Operators set a tape winding machine with four push buttons, and we need 800 of these a year. Depths count from the panel's front surface.

The panel is 5.5 mm thick there, with a 9 mm square opening for each button, whose corners have a radius of up to 2.5 mm. Behind it stands a tactile switch. Its plunger is 3.5 mm thick and its tip lies 4.5 mm deep; the switch's body begins at 7.8 mm. The stroke is 0.25 mm at 1.6 N. The switches come in from behind on their board, with the buttons already on them.

A button must not come out through the opening, nor may the panel hold its switch down. The finger must feel it stand proud even when it is pressed. The display's side, 6.5 mm from the axis of the two upper buttons, limits the room behind the panel. Fingers are often sticky with glue.

For 800 small pieces a year a mould is not worth its price, so the key is sintered from PA12 powder and tumbled smooth.

The shaft is 8 mm square with 2 mm corners and has 0.5 mm of air on each side in the opening. It stands 0.4 mm proud, and 0.15 mm at the end of the stroke. Its top edge is rounded by 0.4 mm.

A flange, 10.5 mm square and 1 mm thick, keeps it in. It overlaps the opening by 0.75 mm on each side, and by 0.25 mm with the key pushed right over. At 5.25 mm from the axis it also clears the display. At rest it stays 0.5 mm behind the panel, which therefore cannot press the switch.

The socket is drilled 3.4 mm wide to grip the 3.5 mm plunger, since a sintered hole is too rough for a press fit. It is 2.5 mm deep, so the key ends 0.8 mm above the switch's body, more than the stroke.

The model, in OpenSCAD:

```openscad
// Key. z = 0 is the flange's rear face, which at rest lies 7 mm deep behind the panel's front surface; Z points out toward the finger.

$fn = 96;

DRILL_POINT = 0.3;  // length of a 118 degree point over its diameter
PANEL_WALL = 6;
OVERLAY_T = 0.5;
KEY_W = 8;
KEY_R = 2;
KEY_PROUD = 0.4;
KEY_FLANGE_W = 10.5;
KEY_FLANGE = 1;
KEY_FLOAT = 0.5;
KEY_SOCKET = 2.5;
KEY_SOCKET_D = 3.4;
KEY_H = KEY_FLANGE + KEY_FLOAT + PANEL_WALL - OVERLAY_T + KEY_PROUD;
eps = 0.01;

module rounded_square(w, r) {
    offset(r = r) square(w - 2 * r, center = true);
}

// Round post whose top edge has a fillet
module post(r, h, fillet) {
    rotate_extrude()
        polygon(concat(
            [[0, 0], [r, 0]],
            [for (a = [0 : 3.75 : 90])
                [r - fillet + fillet * cos(a), h - fillet + fillet * sin(a)]],
            [[0, h]]
        ));
}

// Hole that runs up from z = 0 and ends in a drill point
module drill_pointed(d, depth) {
    rotate_extrude()
        polygon([
            [0, -eps],
            [d / 2, -eps],
            [d / 2, depth],
            [0, depth + DRILL_POINT * d]
        ]);
}

module key() {
    difference() {
        union() {
            linear_extrude(KEY_FLANGE)
                rounded_square(KEY_FLANGE_W, KEY_R);
            hull()
                for (x = [-1, 1], y = [-1, 1])
                    translate([x * (KEY_W / 2 - KEY_R), y * (KEY_W / 2 - KEY_R), 0])
                        post(KEY_R, KEY_H, KEY_PROUD);
        }
        drill_pointed(KEY_SOCKET_D, KEY_SOCKET);  // presses on the switch's button; the flange keeps the key in
    }
}

key();
```
